- Place: the round eye in the middle of a robot joint's circuit board, 12 mm wide in a board 1.6 mm thick.
- Job: four wires come up through the eye from a turning tube. As the joint swings ±175° they twist below the board; the twist must not reach their terminals on top. The wires must still slide lengthwise by about 0.3 mm.
- Wires: two of 2.2 mm and two of 1 mm. Laid with the thick ones in line and the thin pair side by side at the end, they take 2.2 × 5.4 mm. In the last joint, before the tool, the thick ones are only 1.7 mm, and the four take 2 × 4.4 mm.
- A magnet ring turns 1.8 mm below the board's underside, and the tube's lined end 1.55 mm below it.
- The board's edge is bare and sharp.
- It is fitted by hand before the wires are drawn through.
- Six in each arm, 3,600 a year.

The wires must not turn but may slide, so the opening is a slot and not a round hole. At 2.6 × 6 mm it leaves 0.4 and 0.6 mm of play round the wires laid in line; they move up and down freely, yet cannot roll over. In the last joint the two 1.7 mm wires, if bare, leave 2.6 mm of the slot free, where the thin pair, 2 mm across, can turn about itself and carry its twist up to its terminals. The harness's designer is therefore asked for a shrink sleeve on each 1.7 mm wire where it passes the slot, 10 mm long and 0.25 mm thick once shrunk, put on before the wires are drawn through. It brings the wire to 2.2 mm, so that the pair has 6 − 2 × 2.2 = 1.6 mm left, as in the other joints, and cannot turn. Centred on the slot's 1 mm floor, the sleeves reach 4.5 mm past it on both sides, and stay in it as the wires slide. The model doesn't have these sleeves yet; it has only the grommet.

Moulded NBR snaps into the board without screws and covers the sharp edge. The waist is 12.4 mm across in a 12 mm eye, so it grips by 0.2 mm a side and does not turn with the wires. Lips of 13.2 mm overlap the board by 0.6 mm a side, little enough to be pushed through by hand.

Each lip is 0.8 mm thick, which leaves 0.75 mm to the tube's end below. Only a 1 mm floor at the bottom carries the slot. Above it the grommet is an open cup, 10.4 mm wide, where the wires can bend away toward their terminals.

CAD program (CadQuery, mm):

```python
"""Wire grommet."""

import cadquery as cq

EDGE = 0.3  # broken edge
BOARD_T = 1.6
BOARD_EYE_R = 6
GROMMET = dict(lip=0.6, wall=0.8, grip=0.2, slot=(2.6, 6, 0.6))  # the slot is for thick wires of 2.2; thinner ones need a sleeve that brings them to that

g = GROMMET
wall = g["wall"]
lip, waist, bore, top = BOARD_EYE_R + g["lip"], BOARD_EYE_R + g["grip"], BOARD_EYE_R - wall, BOARD_T + wall
grommet = (
    cq.Workplane("XZ")
    .polyline([(0, -wall), (lip, -wall), (lip, 0), (waist, 0), (waist, BOARD_T), (lip, BOARD_T), (lip, top),
               (bore, top), (bore, 0.2), (0, 0.2)])
    .close()
    .revolve(360, (0, 0, 0), (0, 1, 0))
    .faces("<Z or >Z")
    .edges()
    .chamfer(EDGE)
)

slot_width, slot_length, slot_radius = g["slot"]
slot = (
    cq.Workplane("XY")
    .rect(slot_width, slot_length)
    .extrude(wall, both=True)
    .edges("|Z")
    .fillet(slot_radius)
)

result = grommet.cut(slot)
```
